Film runs from a reel to a feed that pulls in steps. A swinging roller between them takes up the jerks, and this part carries that roller.

Datum: the pivot, with the part in mid-swing.
- Pivot: shoulder screw, 8 mm diameter and 20 mm long, shared with three 3 mm washers
- Roller's pin: 180 mm from the pivot, 25 mm foot, held by an M8 screw through this part
- Roller: 165 mm long, overhung to one side, its middle 98.5 mm from this part's face; 1.1 kg with its pin
- Stops: two fixed 6 mm pins, 70 mm from the pivot and 22.4 degrees either side; the swing must end at 10 degrees each way
- Film pull: up to 16 N
- 300 a year

The stops settle the width. A 6 mm pin at 70 mm radius and 22.4 degrees is met at 10 degrees by an edge 12 mm from the centre line: 70 x sin 12.4° = 15 = 12 + 3. The arm is therefore a straight bar 24 mm wide with round ends.

The washers leave 11 mm of shoulder. A 10 mm plate uses nearly all of it, keeps 1 mm of end play and gives the longest bore against tilt from the overhung roller. The pivot hole is 8 mm, to run on the shoulder; the other is a 9 mm clearance hole for M8.

Strength is ample: past the stop, 16 N x 110 mm on a 10 x 24 section gives 1.8 MPa, and the roller's overhang twists it with another 3 MPa. Laser-cut S235 is cheap, and its weight helps the arm lean on the film. Through 10 mm the laser leaves a hole too rough and tapered to run on the shoulder, so the pivot hole is cut at 7 mm, then drilled and reamed to 8 H8. It is zinc plated, with the bore masked.

The part in CadQuery (millimetres):

```python
"""Dancer arm. Leans on the film by its roller's weight."""

import cadquery as cq

DANCER_L = 180
DANCER_W = 24
DANCER_T = 10
CLEAR = {3: 3.4, 4: 4.5, 5: 5.5, 6: 6.6, 8: 9}

result = (
    cq.Workplane("XY")
    .center(DANCER_L / 2, 0)
    .slot2D(DANCER_L + DANCER_W, DANCER_W)
    .extrude(DANCER_T)
    .cut(cq.Workplane("XY").circle(8 / 2).extrude(DANCER_T))
    .cut(cq.Workplane("XY").center(DANCER_L, 0).circle(CLEAR[8] / 2).extrude(DANCER_T))
)
```
